- Upper cover for the satellite receiver on top of a drone's mast.
- It must let satellite signals through from the whole sky and shed dew and mist.
- Datum: the rim of the lower half, a level ellipse of 46 × 36 mm. The two outsides should meet without a step.
- Inside its rim the lower half has an upright lip, 42.5 × 32.5 mm over its outside and 1.5 mm high, to locate the cover.
- The receiver, 22 × 20 mm, is centred on the ellipse with its longer side along the long axis. It stands 4 mm above the datum.
- Its only loads are wind and handling. Every gram counts, as it sits on a thin mast.
- We need one a year.

Metal or carbon fibre would screen the receiver, so the cover is plastic. A single piece doesn't pay for a mould; sintered PA12 gives the curved shell directly.

The shape is half an ellipsoid on the given 46 × 36 mm rim, 11 mm high. Water runs off it on all sides, and the outside continues the lower half without a step.

The wall is 1.4 mm, which keeps it light but firm to the touch. The inside of the rim is then 43.2 × 33.2 mm and slips over the lip with 0.35 mm of play all round. Higher up, the curve closes in on the lip and centres the cover.

The inside is about 9.5 mm high in the middle, 5.5 mm above the receiver, and the receiver's corners also stay clear of the curve. The cover needs no holes or screws: it is bonded along the rim.

The model, in build123d:

```python
"""Antenna dome."""

import math
from build123d import *

HEAD = (46, 36, 22)
HEAD_WALL = 1.4


def sin(a):
    return math.sin(math.radians(a))


def cos(a):
    return math.cos(math.radians(a))


def head_half(way, wall):
    """The upper (way 1) or lower half of the antenna's oval head, less a wall."""
    def oval(angle):
        with BuildSketch(Plane.XY.offset(way * (HEAD[2] / 2 - wall) * sin(angle))) as sketch:
            Ellipse((HEAD[0] / 2 - wall) * cos(angle), (HEAD[1] / 2 - wall) * cos(angle))
        return sketch.sketch

    with BuildPart() as half:
        loft([oval(a) for a in range(0, 85, 12)])
    return half.part


with BuildPart() as dome:
    add(head_half(1, 0))
    add(head_half(1, HEAD_WALL), mode=Mode.SUBTRACT)

result = dome.part
```
